Inside a robot's elbow a steel tube spins at up to 2750 rpm, with loose motor leads all round it. The leads must never touch it. Distances run along the tube's axis from the face of a fixed bearing plate.

- Tube: 37 mm across. It ends in a 56 mm flange from 122 to 128 mm; screw heads stand on the flange back to 119 mm, within 51.5 mm across. From 128 mm on, the reducer's input, also 56 mm across, spins with it.
- A fixed reducer housing begins at 135 mm and must not be touched.
- Plate: four M4 threads at ±29 mm across and ±23 mm up from the axis.
- A motor lies below, its top 31 mm under the axis, from 0 to 94 mm; its encoder, 40 mm under the axis, goes on to 116 mm. In service it slides out past this part's foot and under the plate, away from the reducer.
- Only light rubbing from leads; air up to 50 °C.
- 300 a year, no mould.

A fixed shell round the whole tube keeps the leads off at any speed. Loads are light and there is no mould, so it is printed in ABS.

The shell is 134 mm long and stops 1 mm short of the reducer's housing, too narrow a gap for a lead. Its bore is 41 mm, 2 mm clear of the tube all round. Toward the far end it widens to a bell, 61 mm inside, which clears the flange and the reducer's input by 2.5 mm.

The widening takes 12 mm of length for 10 mm of radius, about 40° from the axis. Standing on its flange, the part therefore prints without supports. Walls are 2.5 mm. The flange is 68 × 56 × 4 mm; its lower edge lies 28 mm under the axis, so the motor slides past.

The model, in build123d:

```python
"""Drive guard. Stands on the bearing plate and keeps the leads off the drive tube; its bell covers the tube's flange, up to 1 from the reducer"""

from typing import NamedTuple
from build123d import *

X, Y, Z = Vector(1, 0, 0), Vector(0, 1, 0), Vector(0, 0, 1)
PITCH = {2: 0.4, 3: 0.5, 4: 0.7, 5: 0.8, 6: 1, 8: 1.25, 10: 1.5, 20: 2.5}
CLEAR = {3: 3.4, 4: 4.5, 5: 5.5, 6: 6.6, 8: 9, 10: 11}
FLANGE_PIN = (4, 10)


class Reducer(NamedTuple):
    flange_d: float
    flange_t: float
    pcd: float
    n: int
    screw: int
    pilot_d: float
    pilot_l: float
    body_d: float
    body_l: float
    out_d: float
    out_z: float
    out_pcd: float
    out_angles: tuple
    out_screw: int
    in_d: float
    in_from: float
    in_to: float
    bore: float = 0  # hollow units
    in_pcd: float = 0
    in_screw: int = 0
    pin: tuple = ()  # the output's dowel: diameter, length, angle on the screw circle
    grease: tuple = ()  # radius and angle of the inlet in the output, then of the outlet in the case


def evenly(n, start=0):
    return tuple(start + 360 * k / n for k in range(n))


RED_4 = Reducer(115, 9, 102, 12, 4, 90, 27, 90, 17, 76, 21, 57, evenly(12), 4, 56, -34, -5, 32, 46, 3, (*FLANGE_PIN, 15))
J4_SEAT_X = -100
J4_PLATE_X = 62
SHROUD_D, SHROUD_BELL, SHROUD_WALL, SHROUD_FLANGE, SHROUD_SCREW = 46, (66, 13, 12), 2.5, (68, 56, 4), (29, 23)  # the drive tube's guard; its bell's diameter, length and cone


def facing(way, at=(0, 0, 0)):
    """The plane through at whose normal is way."""
    return Plane(Vector(at), x_dir=Y if abs(way.X) > 0.9 else X, z_dir=way)


def four(at, way, a, b):
    return [facing(way, at).from_local_coords((i * a, j * b, 0)) for i, j in ((1, 1), (-1, 1), (-1, -1), (1, -1))]


def polygon(points):
    return Face(Wire.make_polygon([(x, y, 0) for x, y in points]))


def rounded(w, h, r, at=(0, 0)):
    with BuildSketch() as sketch:
        with Locations(at):
            if w == h == 2 * r:
                Circle(r)
            elif min(w, h) == 2 * r:
                SlotOverall(max(w, h), 2 * r, rotation=0 if w > h else 90)
            elif r:
                RectangleRounded(w, h, r)
            else:
                Rectangle(w, h)
    return sketch.face()


def prism(face, plane, a, b, mode=Mode.ADD):
    """Extrudes a sketch on plane from a to b along its normal."""
    return extrude(plane.offset(a) * face, b - a, dir=plane.z_dir, mode=mode)


def turned(profile, plane=Plane.XY, mode=Mode.ADD):
    """Revolves (radius, height) points about the plane's normal; a third number rounds that corner."""
    face = polygon([p[:2] for p in profile])
    for p in profile:
        if len(p) > 2:
            face = face.fillet_2d(p[2], [face.vertices().sort_by_distance((p[0], p[1], 0))[0]])
    return revolve(plane.location * Plane.XZ.location * face, Axis(plane.origin, plane.z_dir), mode=mode)


class Holes(NamedTuple):
    """Holes of one size; points are their mouths, way leads out. Kinds: through, blind, tap, tap through, ream, ream through, sink."""

    points: list
    way: Vector
    d: float
    depth: float
    kind: str = "through"

    @property
    def drill(self):
        """Diameter and depth of the drilled hole."""
        if self.kind == "tap":
            return round(self.d - PITCH[self.d] + 0.001, 1), self.depth + 3 * PITCH[self.d]
        if self.kind == "tap through":
            return round(self.d - PITCH[self.d] + 0.001, 1), self.depth
        if self.kind.startswith("ream"):
            return round(self.d - (0.2 if self.d <= 13 else 0.5), 1), self.depth + 0.5 * (self.kind == "ream")
        return self.d, self.depth

    def cutters(self):
        r, (d, deep), above = self.d / 2, self.drill, 0 if self.kind == "sink" else 0.5
        end = [(d / 2, -self.depth), (d / 2, -deep), (0, -deep - 0.3 * d)] if self.kind in ("tap", "ream") else [(0, -self.depth - 0.3 * d * (self.kind == "blind"))]
        section = Plane.XZ * polygon([(0, above), (r, above), (r, -self.depth), *end])
        return [facing(self.way, p) * Solid.revolve(section, 360, Axis.Z) for p in self.points]

    def reversed(self, thickness):
        """The same through holes, seen from the other face."""
        return Holes([Vector(p) - self.way * thickness for p in self.points], -self.way, self.d, thickness)

    def screws(self, frame, grip):
        """Places of the screws that go into these holes through grip."""
        return [frame * facing(self.way, Vector(p) + self.way * grip).location for p in self.points]

    def threads(self):
        return [{"male": False, "d": self.d, "pitch": PITCH[self.d], "from": list(Vector(p)), "to": list(Vector(p) - self.way * self.depth)} for p in self.points]


def machine(*features):
    """Cuts holes and pockets into the piece that is being built."""
    for feature in features:
        add(feature.cutters(), mode=Mode.SUBTRACT)


SHROUD_L = J4_PLATE_X - J4_SEAT_X - RED_4.pilot_l - 1
SHROUD_HOLES = Holes(four((0, 0, SHROUD_FLANGE[2]), Z, *SHROUD_SCREW), Z, CLEAR[4], SHROUD_FLANGE[2])


def shroud_profile(inset):
    r, bell, start = SHROUD_D / 2 - inset, SHROUD_BELL[0] / 2 - inset, SHROUD_L - SHROUD_BELL[1] + inset / 3
    return [(0, 0), (r, 0), (r, start - SHROUD_BELL[2]), (bell, start), (bell, SHROUD_L), (0, SHROUD_L)]


with BuildPart() as guard:
    prism(rounded(*SHROUD_FLANGE[:2], 5), Plane.XY, 0, SHROUD_FLANGE[2])
    turned(shroud_profile(0))
    fillet(guard.edges(Select.NEW).filter_by_position(Axis.Z, 1, SHROUD_FLANGE[2] + 1), 3)
    turned(shroud_profile(SHROUD_WALL), mode=Mode.SUBTRACT)
    machine(SHROUD_HOLES)

result = guard.part
```
